- Cools the processor of a small single-board computer inside a robot's base, and carries the fan that blows on it.
- Datum: centre of the chip's top face, 24 x 24 mm.
- Two M3 threaded posts, level with the chip's face, 25.5 mm either side of the centre on one axis; threads 4.6 mm deep, for M3 x 8 screws.
- Fan: 40 x 40 x 10 mm, holes on a 32 x 32 mm pattern, M3 x 16 screws, blowing toward the chip.
- Heat: 15 W at most. Keep the rise over the surrounding air below 55 K.
- Free height above the chip: 60 mm, fan included.
- The sink should come off with the fan still on it.
- 3,000 a year.

Straight fins of one section suit an extruded 6063 profile, sawn to 42 mm and drilled. The fan blows down between the fins and the air leaves at both open ends.

The profile is 60 mm wide and 16 mm high. Its 4 mm base leaves 4 mm of an M3 x 8 in the posts' 4.6 mm of thread. Four fins taper from 1.6 to 1.4 mm, with gaps of about 4 mm. Two ribs, 6 mm thick, stand under the fan's hole rows and take its screws; a thin fin could not hold an M3 thread.

The post screws lie outside the fan's edge, with over 2 mm beside their heads, so a driver reaches them with the fan fitted.

About 80 cm² meets the air, but only 61 cm² of it, between the ribs, lies in the fan's stream; the outer faces stand in nearly still air and help little. At an assumed 40 W/m²K in the stream, 15 W gives a rise of about 61 K, 6 K too much. Before it is made, the profile must grow from 16 to 20 mm high, with the base left at 4 mm: 78 cm² then lies in the stream and the rise falls to 48 K, still to be tested.

CAD program (OpenSCAD, mm):

```openscad
// Heat sink.

$fn = 96;

SIDES = [1, -1];  // the plus and minus side of an axis
CLEAR_3 = 3.4;  // clearance hole to ISO 273

SINK_W = 60;
SINK_L = 42;
SINK_H = 16;
SINK_BASE = 4;
SINK_PITCH = 51;
FAN_PITCH = 32;

eps = 0.1;

function both_sides(corners) = concat(
    corners,
    [for (i = [len(corners) - 1 : -1 : 0]) [-corners[i][0], corners[i][1]]]
);

// Drills along z, right through the heat sink.
module hole(x, y, d) {
    translate([x, y, -eps])
        cylinder(d = d, h = SINK_H + 2 * eps);
}

// The heat sink's profile: a base, four fins, and two thick ribs that take the fan's screws.
module sink_profile() {
    fins = [
        for (x = [2.8, 8.4])
            for (p = [[-0.8, SINK_BASE], [-0.7, SINK_H], [0.7, SINK_H], [0.8, SINK_BASE]])
                [x + p[0], p[1]]
    ];
    rib_and_base = [
        [FAN_PITCH / 2 - 3, SINK_BASE],
        [FAN_PITCH / 2 - 3, SINK_H],
        [FAN_PITCH / 2 + 3, SINK_H],
        [FAN_PITCH / 2 + 3, SINK_BASE],
        [SINK_W / 2, SINK_BASE],
        [SINK_W / 2, 0]
    ];
    polygon(both_sides(concat(fins, rib_and_base)));
}

module sink() {
    difference() {
        rotate([90, 0, 90])
            linear_extrude(height = SINK_L, center = true)
                sink_profile();

        for (side = SIDES)
            hole(0, side * SINK_PITCH / 2, CLEAR_3);

        for (i = SIDES, j = SIDES)
            hole(i * FAN_PITCH / 2, j * FAN_PITCH / 2, 3);
    }
}

sink();
```
